The barrel of a pellet extruder melts plastic round a turning screw, at up to 500 °C and 350 bar. Datum: its cold end face; distances toward the nozzle, in mm.

- Screw Ø19.85, its flight ending at 166; abrasive fillers.
- Heat break Ø33.96 enters the cold end by 1.5 and centres it.
- Four M5 screws at radius 21.6, at 45°, hold it with 26 kN cold and 21 kN hot, against 11 kN of thrust. Two 6 mm dowels, left and right at radius 22, in a cold flange, take 21 N m.
- A nozzle holder, Ø24.8, seals on a face at 168. Its 4 mm pin, at 179 on the underside, must not turn. An M32 × 1.5 union nut pulls it on with 23 kN at 80 N m and covers the barrel from 169.5.
- Spiral heaters for Ø32 at 22 to 85 and 93 to 147; M3 probes below, at 54.3 and 125.3.
- Shroud: 57 wide inside.
- 150 needed yearly.

Pressure, heat and abrasion meet in the bore, so the barrel is stainless 420, turned, hardened, tempered at 520 °C and ground to 20 mm. Tempering 20 K above working heat keeps the hardness only for a time: about 7 h at 500 °C temper the steel as much as 2 h at 520, and after that it softens further. Against abrasive fillers the bore must therefore be nitrided, 0.1 deep, after grinding; that case stays hard at 500 °C.

The heaters fix the outside at 32. At the spanner flats the wall of 6 thins to 5: 35 × (15² + 10²)/(15² − 10²) = 91 MPa of hoop stress. The flats, 30 across, let a spanner hold the barrel against the nut's 80 N m, so the dowels don't take it.

A flange, Ø54 × 8, carries the screws. Its dowel holes are 6.2: 0.1 each side allows about 410 K between hot flange and cold pins, to be tested at 500 °C. A recess, 34 × 1.5, takes the heat break.

At the other end a socket, 25 × 15, gives the holder its flat seat, and a 4.1 slot in the rim takes the pin. Probe holes stop 1.4 short of the bore, close to the melt but not in it.

The model, in CadQuery:

```python
"""Barrel.

Z starts at the nozzle end and runs toward the cold end face, the brief's datum, which lies at Z = 183; -Y is the underside.
The Y_ stations and the heaters' y run toward the nozzle, with the datum at 144.
"""

from math import cos, radians, sin
import cadquery as cq


def polar(radius, angle, centre=(0, 0)):
    return centre[0] + radius * cos(radians(angle)), centre[1] + radius * sin(radians(angle))


def both_sides(*points):
    return [(side * x, y) for x, y in points for side in (-1, 1)]


NY = (0, -1, 0)
PZ = (0, 0, 1)
PITCH = {3: 0.5, 4: 0.7, 5: 0.8, 6: 1.0}  # ISO metric coarse
CLEAR = {3: 3.4, 4: 4.5, 5: 5.5, 6: 6.6}
EDGE = 0.5  # lead-in chamfer of seats and shaft ends

Y_BARREL = 144
Y_SEAT = 312
Y_BARREL_END = 327
BORE = 20
BARREL_POINTS, BARREL_DOWELS = [polar(21.6, 45 + 90 * k) for k in range(4)], both_sides((22, 0))
BREAK_D, BREAK_RECESS = 34, 1.5  # the recess in the cold end that centres the heat break
BARREL_D, BARREL_L, BARREL_FLANGE_D, BARREL_FLANGE_T = 32, Y_BARREL_END - Y_BARREL, 54, 8
SOCKET_D = 25
SOCKET_L = Y_BARREL_END - Y_SEAT
BARREL_FLATS, BARREL_FLATS_Z, BARREL_FLATS_L = 30, 24, 12  # for the spanner that holds against the union nut
PIN_D = 4
PIN_Z = 4
BARREL_OUTSIDE = [(BARREL_D - 2, 0), (BARREL_D, 1), (BARREL_D, BARREL_L - BARREL_FLANGE_T), (BARREL_FLANGE_D, BARREL_L - BARREL_FLANGE_T), (BARREL_FLANGE_D, BARREL_L)]
BARREL_INSIDE = [(SOCKET_D + 2 * EDGE, 0), (SOCKET_D, EDGE), (SOCKET_D, SOCKET_L), (BORE, SOCKET_L), (BORE, BARREL_L - BREAK_RECESS - EDGE), (BORE + 2 * EDGE, BARREL_L - BREAK_RECESS),
                 (BREAK_D, BARREL_L - BREAK_RECESS), (BREAK_D, BARREL_L)]
BARREL_PIN_HOLE_D = 6.2  # dowel holes, with room to grow
COIL_PITCH = 9
COLD_ANGLE = -60
HEATERS = [(229, -1, 7), (237, 1, 6)]  # y of the cold end, the way along y from there, turns
Y_PROBES = [y + COIL_PITCH * (way * (turns // 2 + 0.5) + (90 + COLD_ANGLE) / 360) for y, way, turns in HEATERS]  # between two turns
PROBE_D = 3  # tapped, drawn at its major diameter
PROBE_DEPTH, PROBE_DRILLED = 3.8, 4.6
PROBE_POINTS = [(0, Y_BARREL_END - y) for y in Y_PROBES]


flats = (
    cq.Workplane("XY", origin=(0, 0, BARREL_FLATS_Z))
    .pushPoints(both_sides((BARREL_FLATS, 0)))
    .box(BARREL_FLATS, BARREL_D, BARREL_FLATS_L)
)
pin_slot = (
    cq.Workplane(cq.Plane(origin=(0, 0, 0), xDir=PZ, normal=NY))
    .slot2D(2 * PIN_Z + 1 + PIN_D + 0.1, PIN_D + 0.1)
    .extrude(BARREL_D)
)

# screw and dowel holes
flange_face = cq.Workplane("XY", origin=(0, 0, BARREL_L))
screw_holes = flange_face.pushPoints(BARREL_POINTS).circle(CLEAR[5] / 2).extrude(-BARREL_FLANGE_T)
dowel_holes = flange_face.pushPoints(BARREL_DOWELS).circle(BARREL_PIN_HOLE_D / 2).extrude(-BARREL_FLANGE_T)

# probe holes
underside = cq.Workplane("XZ", origin=(0, -BARREL_D / 2, 0))
probe_threads = underside.pushPoints(PROBE_POINTS).circle(PROBE_D / 2).extrude(-PROBE_DEPTH)
probe_cores = underside.pushPoints(PROBE_POINTS).circle((PROBE_D - PITCH[PROBE_D]) / 2).extrude(-PROBE_DRILLED)

barrel = (
    cq.Workplane("XZ")
    .polyline([(d / 2, z) for d, z in BARREL_OUTSIDE + BARREL_INSIDE[::-1]])
    .close()
    .revolve(360, (0, 0, 0), (0, 1, 0))
    .cut(flats)
    .cut(pin_slot)
    .cut(screw_holes)
    .cut(dowel_holes)
    .cut(probe_threads)
    .cut(probe_cores)
)

result = barrel
```
